- Two of these make a collar round the service opening at a cabinet's end. It keeps out what runs off the roof, and the door seals on its edge.
- Datum: centre of the opening, which is 410 mm wide and 493.4 mm high, in a flat 2 mm stainless frame.
- The closed door's inner face is 30 mm from the frame. It carries a foam strip 10 mm wide and 6 mm thick, to be squeezed to 4 mm. The strip's centreline is a rectangle of 416 x 499.4 mm.
- The door's flanges leave 496 x 582 mm inside.
- Units are lifted through the opening by hand.
- Wet wiping, dust.
- 800 pieces a year.

A collar in one piece would close round the punch of the press brake, so I split it into two equal U-shaped halves with two bends each. They meet halfway up the sides. The top then has no joint where the roof's water lands.

The height follows from the foam: 30 - 4 = 26 mm. Each half is 414 mm wide inside and 248.7 mm deep. With 2 mm of thickness, the edge presses on the middle of the 10 mm strip all round, and the collar stands 2 mm back from the opening, out of the way of what is lifted through.

The material is 304 sheet, laser cut and welded to the frame. The two halves are also welded to each other, as water runs down past their joints. The inside bend radius is 2 mm.

Hands and forearms pass the free edge when units are lifted through, and the laser leaves its corners sharp. So both are rounded to 0.5 mm, while the blank is still flat; that leaves a flat of 1 mm on the foam.

The part in build123d (millimetres):

```python
"""Gutter. Half of the collar round the end opening: what runs off the roof flows round it, and the door's foam seals on its edge."""

from math import radians, tan
from build123d import *

DECK_Z = 850  # mounting face over the floor
SHEET, BEND_R = 2, 2
EDGE_R = 0.5  # on both corners of the free edge, which hands pass
CABINET_W = 500
CABINET_LEFT = -840
DECK_SKIM = 1
TOP_Z = DECK_Z + DECK_SKIM + SHEET
CREST_LEFT = -495
SLOPE_LEFT = 30
EAVES_Z = TOP_Z - (CREST_LEFT - CABINET_LEFT) * tan(radians(SLOPE_LEFT))
FLOOR_Z, FLOOR_T = 60, 8
SILL_Z = FLOOR_Z + FLOOR_T
DOOR_FOAM = (6, 4)
DOOR_DEPTH, DOOR_GAP, DOOR_RIM = 28, 4, 45


def beside(points, distance):
    """The corners of an open outline, moved so far to its left."""
    corners = [Vector(p) for p in points]
    normals = [(b - a).normalized().rotate(Axis.Z, 90) for a, b in zip(corners, corners[1:])]
    return [p + (m + n) * (distance / (1 + m.dot(n))) for p, m, n in zip(corners, [normals[0], *normals], [*normals, normals[-1]])]


def folded(points, thickness, radius, side):
    """The section of a bent strip: points are the corners of its face, and the metal lies on that side (1: left)."""
    corners, back = beside(points, 0), beside(points, side * thickness)
    with BuildSketch() as sketch:
        Polygon(*((corners + back[::-1])[::side]), align=None)
        for k in range(1, len(corners) - 1):
            outside = (corners[k] - corners[k - 1]).cross(corners[k + 1] - corners[k]).Z * side > 0
            for corner, r in ((corners[k], radius + thickness * outside), (back[k], radius + thickness * (not outside))):
                fillet(sketch.vertices().sort_by_distance(corner)[0], r)
    return sketch.sketch


END_H = round(EAVES_Z - 2.4, 1) - SILL_Z
END_OPENING = (CABINET_W - 2 * DOOR_RIM, END_H - 2 * DOOR_RIM)
DOOR_FACE = DOOR_DEPTH + DOOR_GAP
GUTTER_H = DOOR_FACE - SHEET - DOOR_FOAM[1]
GUTTER = tuple(v + 2 * SHEET for v in END_OPENING)  # inside

x, y = GUTTER[0] / 2, GUTTER[1] / 2
with BuildPart() as part:
    extrude(folded([(-x, 0), (-x, y), (x, y), (x, 0)], SHEET, BEND_R, 1), GUTTER_H, dir=(0, 0, 1))
    # The first two edges are the ends, where the halves are welded to each other
    fillet(part.edges().group_by(Axis.Z)[-1].sort_by(Axis.Y)[2:], EDGE_R)

result = part.part
```
